A walking robot's foot swings on this pin, in a fork at the lower end of the shank. Measure from the middle of the fork.

- The fork's cheeks stand 8.5 mm to each side. Each has a pocket 12 mm across and 2 mm deep, and behind it a countersunk hole for an M4 screw on the axis. The two cheeks belong to separate halves that close from the sides.
- The foot turns on two PTFE-lined bushes of 12 mm bore and 7 mm length, which lie between 1.4 and 8.4 mm from the middle.
- The foot swings through up to 80 degrees, without grease.
- Load across the axis: up to 3.1 kN, from the ankle's linkage and a landing together.
- The pin must also tie the cheeks together.
- 100 a year.

The lined bushes want a hard, smooth journal, so the pin is turned from quenched and tempered 42CrMo4 and ground. At 11.95 mm it slips into bushes and pockets with 0.05 mm of play. Its length is 21 mm, from pocket floor to pocket floor: 2 x (8.5 + 2).

An M4 thread runs right through. One screw from each side pulls its cheek against the pin's end, so the pin sets the fork's width and ties both halves together. Being symmetric, it can't go in the wrong way round.

Strength is ample. Each side shears 1.55 kN over (11.95² - 4²) x 0.785 = 100 mm², or 16 MPa. The bushes see 3,100 / (2 x 12 x 7) = 18 MPa. Chamfers of 0.5 mm lead the ends into bushes and pockets.

The part in CadQuery (millimetres):

```python
"""Ankle pin."""

import cadquery as cq

PLAY = 0.05  # comes off the pin's diameter
bush = (12, 14, 7)
gap = 8.5
pocket = 2
screw = 4

r, half = (bush[0] - PLAY) / 2, gap + pocket

result = (
    cq.Workplane("XY")
    .circle(r)
    .extrude(half, both=True)
    .faces("<Z or >Z")
    .edges()
    .chamfer(0.5)
    .faces(">Z")
    .workplane()
    .hole(screw)  # tapped through
)
```
